The vertical axis of a glue head runs in an open channel, and glue and fingers must stay out of it. Please design the front cover. There are two in each machine, 600 a year.

Take the plane of the channel's front edges as datum. The channel is 89 wide inside and ends in two plates, each 8 thick, whose outer faces are 301 apart; the cover rests on their edges, which can be threaded. A slider moves behind it, 1.5 mm behind the datum. Two fins of that slider pass beside the cover, with inner faces 81 apart, and join a tool plate that travels 13 mm in front of the datum. At the top of its stroke that plate leaves at least 49 of the cover free at each end. The cover touches none of them, even when someone leans a hand on its middle with 50 N. It comes off for service from the front.

With 600 a year and one section from end to end, a 6063-T6 extrusion needs only sawing to 301 and four drilled holes.

It is 79 wide, which leaves 1 mm to each fin. The fins run in slits 5 wide, one beside each long edge. These are too narrow for a finger, but glue that runs over an edge can get in. So the need to keep glue out is not met, and a wider cover would touch the fins. Each front edge of the channel must get a dense brush strip, whose bristles reach across the slit and let the fin through. It may be 3 high at most, as the slider's wings pass 4 in front of that edge. A trial with the thinnest glue must show that none creeps through. Until then, drips must be wiped off the cover while they are wet, with the axis stopped. Thickness follows from the hand load. At 4 mm, with edges thinned to 2.6, I is about 390 mm⁴. Over the 293 between the screws, 50 N bends it 50 x 293³ / (48 x 69,000 x 390) = 1.0 mm, so it stays off the slider 1.5 behind. A flat 3 mm strip would bend about 2.1 mm and touch.

The back is flat, to lie on the end plates. The front slopes down toward both long edges, whose corners are rounded 0.8. Two M3 button screws at each end, 30 apart, go into the end plates. Their low heads stay well behind the tool plate. With the slider at the top of its stroke, that plate uncovers both pairs, and they come out from the front. The plate still bridges the cover, so the cover then slides out upward, through the 14.5 between slider and tool plate.

CAD program (CadQuery, mm):

```python
"""Z cover.

The datum, the plane of the channel's front edges, lies at z = 37 (LIP_Z). z points to the front, and x runs down the channel.
"""

import cadquery as cq

SIDES = (-1, 1)  # toward the upper and the lower end
LIP_Z = 37
COVER_HALF, COVER_FLAT, COVER_T, COVER_EDGE, COVER_SCREW_Y = 39.5, 31, 4, 2.6, 15
Z_ENDS = (-30, 255)
Z_CAP_T = 8
CLEAR = {3: 3.4, 4: 4.5, 5: 5.5, 6: 6.6, 8: 9}


def both(size):
    return (-size, size)


Z_COVER_SCREWS = [(x + s * Z_CAP_T / 2, y) for s, x in zip(SIDES, Z_ENDS) for y in both(COVER_SCREW_Y)]

cover = (
    cq.Workplane("YZ")
    .workplane(offset=Z_ENDS[0] - Z_CAP_T)
    .polyline([
        (-COVER_HALF, LIP_Z), (COVER_HALF, LIP_Z), (COVER_HALF, LIP_Z + COVER_EDGE), (COVER_FLAT, LIP_Z + COVER_T),
        (-COVER_FLAT, LIP_Z + COVER_T), (-COVER_HALF, LIP_Z + COVER_EDGE),
    ])
    .close()
    .extrude(Z_ENDS[1] - Z_ENDS[0] + 2 * Z_CAP_T)
    .edges("|X and (<Y or >Y) and (not <Z)")
    .fillet(0.8)
    .faces(">Z")
    .workplane(origin=(0, 0, LIP_Z + COVER_T))
    .pushPoints(Z_COVER_SCREWS)
    .hole(CLEAR[3])
)

result = cover
```
